- Fixed foot of a swivelling bench vise: the vise body turns on it, and a clamp ring pulls up inside it to lock the angle.
- Heights are from the bench face, diameters about the swivel axis.
- Bench: three M10 bolts on a 137 mm circle, at 0, 90 and 180°.
- Body: a flat foot, 105 mm across, rests at height 19 mm. Its centring shoulder, 96.6 mm across, reaches down to 15 mm.
- Clamp ring: enters from below. Its cone stands 20° to the axis, 97 mm across at height 14 mm and 102 mm at 7.1 mm. It drops 0.6 mm to release.
- Outside the foot, the body sweeps round 23 mm above the bench; bolt heads must pass under it.
- Loads: 12 kN upward from the ring, 2 kN down, 54 N m of turning.
- Indoor workshop, oil and filings. 10,000 a year, at low cost.

The ring wedges outward, so I check hoop stress first. At 12 kN the cone pushes out with about 25 kN in all, which is 4.0 kN of hoop force. The ring's section is about 128 mm², giving some 31 MPa if evenly spread. Grey iron carries that cheaply, so the base is a flat sand casting, turned in two set-ups.

The cone opens from 97 mm at height 14 mm to 107 mm at the bench, so the 102 mm ring can enter and drop. Above it a 5 mm straight bore centres the shoulder with 0.2 mm of radial play, and a 0.5 mm lead-in helps it enter. The top is about 106 mm across, just enough to carry the whole foot.

Three ears of 12.5 mm radius carry 11 mm holes for the M10 bolts. They are 11 mm thick, so a washer and hex head end near 19.5 mm, under the sweeping body. Radii of 14 mm blend them into the ring.

The part in CadQuery (millimetres):

```python
"""Base."""

from math import radians, sqrt, tan
import cadquery as cq

DRAFT = 1
STOCK = 2
CRISP_R = 1
EDGE_R = 1.5
BASE_R, BASE_TOP_R, BASE_H, RIM_H = 58, 51.5, 19, 12
EAR_AT, EAR_R, EAR_H, EAR_BLEND, EAR_HOLE = 68.5, 12.5, 11, 14, 11  # ISO 273 holes for M10 bench bolts
LIP_R, LEAD_IN, CONE = 48.5, 0.5, 20
RING_TOP = 14
RECESS_R = LIP_R + RING_TOP * tan(radians(CONE))


def base_casting():
    # each blend is tangent to the ear's side at blend_x and to the round body at its foot
    body_r = BASE_R - CRISP_R / 2
    blend_x = sqrt((body_r + EAR_BLEND) ** 2 - (EAR_R + EAR_BLEND) ** 2)
    foot_x = blend_x * body_r / (body_r + EAR_BLEND)
    foot_y = (EAR_R + EAR_BLEND) * body_r / (body_r + EAR_BLEND)
    ears = (
        cq.Workplane("XY")
        .moveTo(blend_x, -EAR_R)
        .lineTo(EAR_AT, -EAR_R)
        .tangentArcPoint((EAR_AT, EAR_R), relative=False)
        .lineTo(blend_x, EAR_R)
        .tangentArcPoint((foot_x, foot_y), relative=False)
        .tangentArcPoint((foot_y, foot_x), relative=False)
        .tangentArcPoint((EAR_R, blend_x), relative=False)
        .lineTo(EAR_R, EAR_AT)
        .tangentArcPoint((-EAR_R, EAR_AT), relative=False)
        .lineTo(-EAR_R, blend_x)
        .tangentArcPoint((-foot_y, foot_x), relative=False)
        .tangentArcPoint((-foot_x, foot_y), relative=False)
        .tangentArcPoint((-blend_x, EAR_R), relative=False)
        .lineTo(-EAR_AT, EAR_R)
        .tangentArcPoint((-EAR_AT, -EAR_R), relative=False)
        .lineTo(-blend_x, -EAR_R)
        .tangentArcPoint((-foot_x, -foot_y), relative=False)
        .tangentArcPoint((foot_x, -foot_y), relative=False)
        .tangentArcPoint((blend_x, -EAR_R), relative=False)
        .close()
        .extrude(EAR_H, taper=DRAFT)
        .faces(">Z")
        .edges()
        .fillet(CRISP_R)
    )

    slope = tan(radians(DRAFT))
    # the rim's slope runs on to BASE_TOP_R at the top of the stock
    top_r = BASE_TOP_R + (BASE_R - BASE_TOP_R) * STOCK / (BASE_H + STOCK - RIM_H)
    ring = (
        cq.Workplane("XZ")
        .polyline([(0, 0), (BASE_R + slope * RIM_H, 0), (BASE_R, RIM_H), (top_r, BASE_H), (0, BASE_H)])
        .close()
        .revolve()
        .edges("%CIRCLE")
        .edges(">>Z[1]")
        .fillet(EDGE_R)
    )
    return ears.union(ring)


result = (
    base_casting()
    .faces("<Z")
    .workplane(origin=(0, 0, 0))
    .cskHole(2 * LIP_R, 2 * RECESS_R, 2 * CONE)
    .faces(">Z")
    .workplane(origin=(0, 0, BASE_H))
    .cskHole(2 * LIP_R, 2 * (LIP_R + LEAD_IN), 90)
    .pushPoints([(EAR_AT, 0), (0, EAR_AT), (-EAR_AT, 0)])
    .hole(EAR_HOLE)
)
```
